The shaft carries a handwheel's torque into a worm gearbox that stands outdoors. Positions are from the middle of the worm, positive towards the wheel.
- Bearings of 12 mm bore: one from 23 to 34.5, with an O-ring at 29; one from -23 to a blind end at -31.2.
- The worm is 34 mm long with a 12 mm bore, held by a 4 mm cross pin at -13. Thrust bearings at both its ends locate it.
- The wheel's hub has a 12 mm bore from 152 to 186, with a 4 mm cross pin at 162.
- The shaft goes in last, from the wheel's side, through the O-ring.
- A hard pull is 200 N at the wheel's rim, 83 mm from the axis, in the plane at 188.
- 4,000 a year.

Bending rules here. The 200 N pull acts about 159 mm outside the middle of the nearer bearing, which makes 32 Nm, or some 190 MPa in a 12 mm shaft. The torque of 16.6 Nm adds little. I choose 420 stainless, hardened and tempered: strong enough, fit for wet places, and hard enough to run in the bearings.

The thrust bearings locate the worm, so the shaft needs no shoulders. It is one plain diameter, 11.95 mm, turned and ground, from -30.5 to 185. That leaves 0.7 mm to the blind end.

Two 4 mm holes take the pins. The worm's hole has to pass the O-ring during assembly, and a sharp rim there would cut it, so both its mouths are countersunk to 5.5 mm. The end that goes in first has a slim 30 degree chamfer for the same reason.

The model, in build123d:

```python
"""Input shaft."""

from math import radians, tan
from build123d import *

PLAY = 0.05
LEAD_IN = 1
LEAD_IN_R = LEAD_IN * tan(radians(30))
WORM_PIN_X = -13
INPUT_D, INPUT_X0, INPUT_X1, PIN_D, PIN_SINK = 12, -30.5, 185, 4, 5.5
WHEEL_X = 181
WHEEL_HUB_L = 29
WHEEL_PIN = 10
DOWN = (Align.CENTER, Align.CENTER, Align.MAX)


def turned(*points):
    """The solid of an (r, z) outline about z."""
    with BuildPart() as part:
        with BuildSketch(Plane.XZ):
            Polygon(*points, align=None)
        revolve()
    return part.part


INPUT_PINS = (WORM_PIN_X, WHEEL_X - WHEEL_HUB_L + WHEEL_PIN)

r = (INPUT_D - PLAY) / 2
with BuildPart() as shaft:
    add(turned((0, INPUT_X0), (r - LEAD_IN_R, INPUT_X0), (r, INPUT_X0 + LEAD_IN), (r, INPUT_X1 - LEAD_IN), (r - LEAD_IN_R, INPUT_X1), (0, INPUT_X1)))
    with Locations(*[(0, 0, z) for z in INPUT_PINS]):
        Cylinder(PIN_D / 2, 2 * INPUT_D, rotation=(0, 90, 0), mode=Mode.SUBTRACT)
    with Locations(*[Pos(side * r, 0, WORM_PIN_X) * Rot(0, side * 90) for side in (1, -1)]):  # this hole passes the O-ring on the way in
        Cone(0, PIN_SINK / 2, PIN_SINK / 2, align=DOWN, mode=Mode.SUBTRACT)

result = shaft.part
```
